At the top of a telescopic mast on a greenhouse robot, this piece joins the camera head to the innermost tube. The tube is aluminium, 44.45 x 50.8 mm outside with a 4.76 mm wall, and one of its 50.8 mm faces has four holes for M5 x 12 screws, 10 mm either side of the centre line and 8 and 22 mm below the tube's end. The head's 2.28 mm floor rests on top and takes M6 x 12 screws from above at ±30 mm both ways from the tube's axis, within a frame opening of 132 x 148 mm. The end link of a cable chain hangs in that opening too, on the side of the screwed face and from 41 mm off the tube's axis. With the mast lowered, the next tube's cap surrounds this tube up to 7.8 mm below its end, and leaves 2 mm at two of its faces and 4.8 mm at the screwed one. The head weighs up to 9 kg and may be pushed sideways with 100 N at 122 mm above its floor; 50 a year, in humid air.

The head needs a broad flat seat, and the tube can only be held from inside its bore. I mill both from one block of 6061 aluminium and anodise it; a welded plate would warp the seat.

- **Flange:** 80 mm square and 10 mm thick. The M6 threads lie outside the tube and get 9.7 mm of screw.
- **Plug:** 30 mm deep and 33.7 x 40.1 mm, which is 1.2 mm less than the bore each way. It lies against the screwed wall, so the tube's tolerance falls on the free sides and the screws don't bend the wall. A 0.8 mm chamfer leads it in.
- **Screws:** the worst push tips the head toward the screwed face. 100 N x 132 mm then pulls each lower M5 screw with about 265 N, which 7 mm of thread in aluminium holds easily.

The model, in build123d:

```python
"""Head seat. Plugs the inner section; z = 0 is the face under the head, and the plug points to +z."""

from build123d import *

pitch = {3: 0.5, 4: 0.7, 5: 0.8, 6: 1, 8: 1.25, 10: 1.5, 12: 1.75, 22: 1.5}
inner_w = 44.45
inner_d = 50.8
mast_wall = 4.76
bore_play = 1.2  # a plug lies against the walls that it is screwed to, and leaves the tubes' tolerance to the other side
seat_w, seat_t, seat_depth, seat_screws = 80, 10, 30, [(y, z) for y in (-10, 10) for z in (8, 22)]
seat_holes = [(x, y) for x in (-30, 30) for y in (-30, 30)]
X = Vector(1, 0, 0)
Z = Vector(0, 0, 1)
HANG = (Align.CENTER, Align.CENTER, Align.MAX)


def on(point, way, x=None):
    """The place at point whose z axis runs along way."""
    return Plane(origin=point, x_dir=x, z_dir=way).location


def holes(d, depth, points, way=Z):
    """Holes from points on a face that looks along way."""
    with Locations(*[on(p, way) for p in points]):
        Cylinder(d / 2, depth, align=HANG, mode=Mode.SUBTRACT)


def blind_threads(d, depth, points, way=Z):
    """Tapped holes, drilled three pitches deeper than the thread."""
    holes(d, depth, points, way)
    holes(d - pitch[d], depth + 3 * pitch[d], points, way)


def at_z(points, z):
    return [(x, y, z) for x, y in points]


lead_in = 0.8
seat_plug, seat_plug_at = (inner_w - 2 * mast_wall - bore_play, inner_d - 2 * mast_wall - bore_play), (-bore_play / 2, 0)

with BuildPart() as piece:
    with BuildSketch():
        RectangleRounded(seat_w, seat_w, 8)
    extrude(amount=seat_t)
    with BuildSketch(Plane.XY.offset(seat_t)):
        with Locations(seat_plug_at):
            RectangleRounded(*seat_plug, 3)
    extrude(amount=seat_depth)
    chamfer(piece.edges().group_by(Axis.Z)[-1], lead_in)
    holes(6, seat_t, at_z(seat_holes, seat_t))
    blind_threads(5, 10, [(mast_wall - inner_w / 2, y, seat_t + z) for y, z in seat_screws], -X)

result = piece.part
```
